- The cap closes the top of an upright pivot and keeps the arm below from dropping out.
- Datum: upper face of the pivot's flanged bush, on the pivot axis.
- Bush flange: 30 mm outside, 20 mm bore with a 1 mm rounded edge, PTFE-lined. The cap turns on it through 135°.
- Axle: 20 mm across. It ends 3 mm above the datum, with three M3 tapped holes on an 11 mm circle.
- A wall of the housing stands 24 mm from the axis on one side.
- Load: 134 N straight down, from the box and the arm. Bending is taken by the bushes.
- Screws must stay reachable from above and not stand proud.
- Dry, indoors, up to 35 °C. Yearly need: ten.

134 N hanging from three screws is 45 N each, and on the bush's flange it spreads to 134 / 327 mm² = 0.41 MPa. A PLA print bears both easily, so metal would only add weight.

The cap is a disc 42 mm across and 7 mm thick. It covers the 30 mm flange and clears the housing's wall by 3 mm. A recess 20.2 mm wide and 3 mm deep drops over the axle's end and centres the cap, which leaves a 4 mm floor for the screws to pull on. They are countersunk M3, flush with the top, with about 2.3 mm of full-width floor under the cones.

It is printed solid, on its outer face, so the recess opens upward. The layers lie across the axis, so the floor bends along them when the arm's weight pulls on the screws.

The model, in CadQuery:

```python
"""Twist cap."""

import cadquery as cq

FIT = 0.2
LEAD = 0.5  # lead-in chamfer
BUSH_BORE = 20
BUSH_WALL = 1.5
AXLE_SCREW_R = 5.5
AXLE_FLOOR = 4
CLEAR = {3: 3.4, 4: 4.5, 5: 5.5}
HEAD_DECK = 2
TWIST_CAP_D, TWIST_CAP_T = 42, 7


def countersink(places, d):
    """For an ISO 10642 screw, flush."""
    return places.cskHole(CLEAR[d], 2.24 * d, 90)


TWIST_CAP_Z = HEAD_DECK + BUSH_WALL


def make_twist_cap():
    """The arm hangs from it, on the upper bush's flange, whose upper face lies at z = 3.5 here."""
    cap = (
        cq.Workplane("XY", origin=(0, 0, TWIST_CAP_Z))
        .circle(TWIST_CAP_D / 2)
        .extrude(TWIST_CAP_T)
        .faces(">Z")
        .edges()
        .chamfer(1)
        .faces("<Z")
        .workplane()
        .hole(BUSH_BORE + FIT, TWIST_CAP_T - AXLE_FLOOR)
        .faces("<Z")
        .edges(cq.selectors.RadiusNthSelector(0))
        .chamfer(LEAD)
    )
    return countersink(cap.faces(">Z").workplane().polarArray(AXLE_SCREW_R, 0, 360, 3), 3)


result = make_twist_cap()
```
